- Protects a 5 mm aramid tether from kinking where it leaves its plug on an underwater vehicle.
- Datum: the top of the plug's collar, z = 0, tether upward.
- Plug: collar 20 mm across, then a spigot 10 mm across and 5 high. The tether comes out of the spigot's end.
- A nut slides down over the boot and seats on the collar. Its bore is 17.9 mm up to z = 5, then opens as a bell of 25 mm radius up to z = 15.
- Pull up to 300 N in any direction, taken by the plug and not by the boot. At that load the tether should bend no tighter than 20 mm.
- Sea water, sunlight, constant flexing.
- Yearly need: 25.

A bend stiffener must be stiff at its root and soft at its tip, and must not slide. So I mould it from polyurethane of 95 Shore A straight onto the plug and the tether's jacket. The mould is simple, a turned shape split along the axis.

The nut has to pass over it, so nothing is thicker than 17.5 mm. The root has that diameter and fills the nut's bore. Above it a cone narrows to 13 mm, where bending stiffness is (13/17.5)⁴, or 30 per cent. It leans into the bell as it bends. A 17.5 mm ball follows, centred at z = 37.

Beyond the ball a sleeve tapers from 9.5 to 6.2 mm over 20 mm, so the stiffness fades into the bare tether. I expect a radius of about 25 mm at 300 N sideways; that is to be tested.

The model, in FreeCAD:

```python
"""Tether boot. Cone, ball and sleeve are one bend stiffener of 95 Shore A polyurethane, moulded onto the plug and the tether's jacket.
It bends from its root in the nut: 300 N square to the plug turns the tether at a radius of about 25, and 100 N at 20 or more.
The top of the plug's collar, z = 0 in the brief, lies at z = 82 here."""

import math
import FreeCAD as App
import Part
from FreeCAD import Vector

TETHER_D = 5
BOOT_D, BOOT_ROOT, BOOT_NECK_D, BALL_D, BALL_Z = 17.5, 87, 13, 17.5, 119
RELIEF = [(9.5, 0), (7.2, 7), (6.2, 20)]
STEM_TOP = 78
PLUG_COLLAR_H = 4
PLUG_SPIGOT_D = 10

COLLAR_TOP = STEM_TOP + PLUG_COLLAR_H
BALL_TOP = BALL_Z + math.sqrt(BALL_D**2 - RELIEF[0][0] ** 2) / 2

r, ball, neck, spigot, bore = BOOT_D / 2, BALL_D / 2, BOOT_NECK_D / 2, PLUG_SPIGOT_D / 2, TETHER_D / 2
under = BALL_Z - math.sqrt(ball**2 - neck**2)
foot, *sleeve = [Vector(d / 2, 0, BALL_TOP + z) for d, z in RELIEF]

outline = Part.makePolygon([
    Vector(neck, 0, under),
    Vector(neck, 0, under - 1.5),
    Vector(r, 0, BOOT_ROOT),
    Vector(r, 0, COLLAR_TOP),
    Vector(spigot, 0, COLLAR_TOP),
    Vector(spigot, 0, BOOT_ROOT),
    Vector(bore, 0, BOOT_ROOT),
    Vector(bore, 0, sleeve[-1].z),
    *reversed(sleeve),
    foot,
])
ball_arc = Part.Arc(foot, Vector(ball, 0, BALL_Z), Vector(neck, 0, under)).toShape()
section = Part.Face(Part.Wire(outline.Edges + [ball_arc]))

result = section.revolve(Vector(0, 0, 0), Vector(0, 0, 1), 360)
Part.show(result)
```
